People lie on this panel with bare, sweaty skin, and slide over it at every sit-up. It forms the top of a padded board's cover. The foam under it is 292.6 mm wide and about 785 mm long, arched lengthwise, with 28.3 mm corners and a top edge rounded to 6.3 mm. Its top follows a radius of 1061.5 mm over the front 442 mm and runs on straight from there.

At its rim the panel is sewn to a 3 mm piping with a flat flange, and through that to the side bands. The piping's middle runs 8.5 mm below the finished top. Seams need 6 mm of cloth inside the stitching. The user weighs up to 100 kg. The yearly number is 30,000.

Skin and sweat ask for a surface that wipes clean and doesn't soak, so the panel is PVC leathercloth, 0.7 mm thick.

It lies over the whole top and turns down round the foam's rounded edge, which gives an outer radius of 7 mm. The seam comes just below that curve. The user therefore lies on plain cloth, with no stitching under the back. Inside the seam a 6 mm allowance turns inwards over the piping's flange, and the foam gives way for it.

The panel is cut flat on a steel-rule die and drawn to shape over the pad. The arch is gentle and the edge radius small, so it needs no darts or joins. The drawn panel is 294 mm wide, and the piping stands outside it.

The part in CadQuery (millimetres):

```python
"""Cover.

The spine is the bench's arched 40 mm square tube, which carries the board.
x runs across the board and y to its rear. The origin lies on the spine's middle,
62.2 mm below the finished top, and the board is drawn level there.
"""

import math
import cadquery as cq

TUBE = 40
STEEP, SLOPE = 43, 13  # rise at the low and at the high end
SPINE_R, ARC_FROM, SPINE_END = 1000, 50, 1150
ARC_TO = ARC_FROM + SPINE_R * math.radians(STEEP - SLOPE)
STRAP_T = 4
BOARD_AT, BOARD_FRONT, BOARD_REAR = 400, 262, 530
BOARD_W, BOARD_CORNER, BOARD_EDGE, PIPING_D = 300, 32, 7, 3
BACKING_T, CORE_T, PAD_T, COVER_T = 0.5, 9, 28, 0.7
ALLOWANCE = 6
UNDERSIDE = TUBE / 2 + STRAP_T
CORE_LOW = UNDERSIDE + BACKING_T
PAD_LOW = CORE_LOW + CORE_T
BOARD_TOP = PAD_LOW + PAD_T + COVER_T
SEAM = BOARD_TOP - BOARD_EDGE - PIPING_D / 2
CORE_INSET = PIPING_D + COVER_T


def on_board(station, height=0):
    """The y and z, seen from the board, of a place on the spine."""
    turned = (min(station, ARC_TO) - BOARD_AT) / SPINE_R
    beyond = max(station - ARC_TO, 0)
    r = SPINE_R + height
    return (
        r * math.sin(turned) + beyond * math.cos(turned),
        r * math.cos(turned) - beyond * math.sin(turned) - SPINE_R,
    )


def arch(low, high):
    """A wide band that follows the spine between two heights."""
    lower, upper = [[on_board(s, h) for s in (ARC_FROM, BOARD_AT, ARC_TO, SPINE_END)] for h in (low, high)]
    return (
        cq.Workplane("YZ")
        .moveTo(*lower[0])
        .threePointArc(lower[1], lower[2])
        .lineTo(*lower[3])
        .lineTo(*upper[3])
        .lineTo(*upper[2])
        .threePointArc(upper[1], upper[0])
        .close()
        .extrude(BOARD_W, both=True)
    )


def layer(low, high, inset, edge=0):
    """A layer of the board, set in from its outline, with its top edge rounded."""
    slab = (
        cq.Workplane("XY", origin=(0, (BOARD_REAR - BOARD_FRONT) / 2, 0))
        .box(BOARD_W - 2 * inset, BOARD_FRONT + BOARD_REAR - 2 * inset, BOARD_W)
        .edges("|Z")
        .fillet(BOARD_CORNER - inset)
        .intersect(arch(low, high))
    )
    if edge:
        slab = top_rim(slab, high).fillet(edge)
    return slab


def top_rim(slab, high):
    """The outer edges of the top, without the line where its arc runs out into the flat."""
    arc_end = on_board(ARC_TO, high)[0]
    return (
        slab.faces()
        .filter(lambda f: f.normalAt().z > 0.5)
        .edges()
        .filter(lambda e: abs(e.Center().y - arc_end) > 1)
    )


low = SEAM + COVER_T / 2
cover = (
    layer(low, BOARD_TOP, PIPING_D, BOARD_EDGE)
    .cut(layer(low + COVER_T, BOARD_TOP - COVER_T, CORE_INSET, BOARD_EDGE - COVER_T))
    .cut(layer(PAD_LOW, low + 2 * COVER_T, PIPING_D + ALLOWANCE))
)

result = cover
```
